An encoder's round circuit board, 36 mm across and 1 thick, must be held square to a motor's shaft with its front face 10.5 mm behind the floor of a turned seat, 39.2 across and 0.8 deep, which is the datum. Three M2 x 16 screws pass through the board into threads below that floor, 15.3 mm from the axis at 35, 145 and 270 degrees; a hub 12 mm across spins in the middle up to 8.1 mm from the floor, and a steel can of 40 mm bore goes over everything. It gets as hot as 100 °C there, and the line needs 60,000 a year.

The board's distance sets the sensor's gap, so a single stiff part should span it. I mould a ring in PBT-GF30, which keeps its length when warm. It is 39 mm outside, 0.1 clear of the seat all round, and passes inside the can with 0.5 to spare. The wall is 1.8 mm, and the middle stays open for the hub.

Three posts, 5 mm across and merged into the wall, carry the board at 10.5 mm. The screws run right through them, so tightening squeezes plastic in line with the screw and doesn't bend the board. A narrow ledge supports the board between the posts, and a rim as high as the board centres it with 0.15 mm of play.

All faces are drafted by 0.6 degrees, and the rim's mouth by 2. The screw holes taper from 2.5 mm at the foot. The part needs no slide, since everything draws along the axis.

CAD program (FreeCAD, mm):

```python
"""Board carrier. Stands in its seat at z = 0 and is drawn upside down, with the board's front face at z = -10.5;
the board lies on three posts and a ledge, inside the rim."""

import math
import FreeCAD as App
import Part
from FreeCAD import Vector

CORE_DRAFT = 2  # the rim's mouth
PIN_DRAFT = 0.6  # outside, bore, posts and screw holes
BOARD_SCREW_R, BOARD_SCREW_ANGLES = 15.3, (35, 145, 270)  # uneven, so that the encoder fits one way only
BOARD_T = 1
CARRIER_D, CARRIER_WALL, CARRIER_H, CARRIER_BOSS_D, M2_CLEAR = 39, 1.8, 10.5, 5, 2.4
ENCODER_BOARD_D = 36
ENCODER_BOARD_PLAY = 0.15


def polar(radius, degrees):
    return radius * math.cos(math.radians(degrees)), radius * math.sin(math.radians(degrees))


def lean(height, degrees):
    """How far a drafted face moves over that height."""
    return abs(height) * math.tan(math.radians(degrees))


def tapered(diameter, height, degrees, z=0, place=(0, 0)):
    """A round drawn out from the height z, up or down, with its side leaning in by the draft."""
    return Part.makeCone(diameter / 2, diameter / 2 - lean(height, degrees), abs(height),
                         Vector(*place, z), Vector(0, 0, math.copysign(1, height)))


BOARD_SCREWS = [polar(BOARD_SCREW_R, a) for a in BOARD_SCREW_ANGLES]


def carrier_skin():
    return tapered(CARRIER_D, -CARRIER_H - BOARD_T, PIN_DRAFT)


def carrier_post(angle):
    """A half-round post with an arm that ends inside the wall."""
    foot = CARRIER_BOSS_D / 2
    top = foot - lean(CARRIER_H, PIN_DRAFT)
    boss = Part.makeCone(foot, top, CARRIER_H, Vector(0, 0, seat), Vector(0, 0, 1), 180)
    boss.rotate(Vector(0, 0, 0), Vector(0, 0, 1), 90)
    boss.translate(Vector(BOARD_SCREW_R, 0, 0))
    section = Part.makePolygon([
        Vector(BOARD_SCREW_R, -foot, seat),
        Vector(BOARD_SCREW_R, foot, seat),
        Vector(BOARD_SCREW_R, top, 0),
        Vector(BOARD_SCREW_R, -top, 0),
        Vector(BOARD_SCREW_R, -foot, seat),
    ])
    arm = Part.Face(section).extrude(Vector(CARRIER_D / 2 - CARRIER_WALL / 2 - BOARD_SCREW_R, 0, 0))
    post = boss.fuse(arm).removeSplitter()
    post.rotate(Vector(0, 0, 0), Vector(0, 0, 1), angle)
    return post


seat = -CARRIER_H
carrier = carrier_skin()
carrier = carrier.cut(tapered(CARRIER_D - 2 * CARRIER_WALL, -CARRIER_H, PIN_DRAFT))
mouth = ENCODER_BOARD_D + 2 * (ENCODER_BOARD_PLAY + lean(BOARD_T, CORE_DRAFT))
carrier = carrier.cut(tapered(mouth, BOARD_T, CORE_DRAFT, seat - BOARD_T))
carrier = carrier.multiFuse([carrier_post(a) for a in BOARD_SCREW_ANGLES]).removeSplitter()
for place in BOARD_SCREWS:
    carrier = carrier.cut(tapered(M2_CLEAR + 0.1, -CARRIER_H, PIN_DRAFT, place=place))

result = carrier.removeSplitter()
Part.show(result)
```
